A robot's base has a service opening, and behind it sit a battery and a small circuit board. The cover must close the opening and carry both on its inside, so that they come out with it.

From the opening's reference centre, the machined face extends 146 mm to each side, 82 mm up and 84 mm down. It has M5 threads at −130, 0 and +130 mm along, each 66 mm above and below centre. The opening is 236 mm long and reaches at most 56 mm from centre. A 2 mm rubber gasket lies between.

The board stands on four M3 pillars, 90 × 50 mm apart. The battery, 36 × 82 mm and 60 g, has two M3 screws 72 mm apart. Expect dust and splashes. We need 300 a year.

The load is only the gasket's pressure and a few light parts, so a flat plate is enough: 3 mm S235, laser-cut, drilled, tapped, tumbled and powder-coated.

At 282 × 152 mm it stays inside the machined face by 5 mm at each end, 6 mm above and 8 mm below. Six 5.5 mm holes match the M5 threads. They are about 130 mm apart both ways, which spreads the pressure on the gasket.

Board and battery sit side by side within the opening. The board's centre is 40 mm to one side, the battery's 65 mm to the other. Their six M3 threads are cut right through the plate, and 3 mm gives them six turns, so it needs no welded studs. The threads lie inside the gasket's line, so the pillars and screws in them must be sealed with thread locker.

The part in CadQuery (millimetres):

```python
"""Hatch cover."""

import cadquery as cq

CLEAR = {3: 3.4, 4: 4.5, 5: 5.5, 6: 6.6, 8: 9, 10: 11, 12: 13.5, 16: 17.5, 20: 22}


def grid(us, vs):
    return [(u, v) for u in us for v in vs]


def both(v):
    return -v, v


COVER_T = 3
HATCH_SIZE, HATCH_SCREWS = (282, 152), grid((-130, 0, 130), both(66))


def around(centres, points):
    return [(x + u, y + v) for x, y in centres for u, v in points]


BOARD_AT = (40, 0)
BOARD_SCREWS = grid(both(45), both(25))
BATTERY_AT, BATTERY_SCREWS = (-65, 0), grid([0], both(36))

cover = (
    cq.Workplane("XY")
    .box(*HATCH_SIZE, COVER_T, centered=(True, True, False))
    .edges("|Z")
    .fillet(6)
    # holes
    .faces(">Z")
    .workplane(origin=(0, 0, COVER_T))
    .pushPoints(HATCH_SCREWS)
    .hole(CLEAR[5])
    # board and battery
    .faces(">Z")
    .workplane(origin=(0, 0, COVER_T))
    .pushPoints(around([BOARD_AT], BOARD_SCREWS) + around([BATTERY_AT], BATTERY_SCREWS))
    .hole(3)
)

result = cover
```
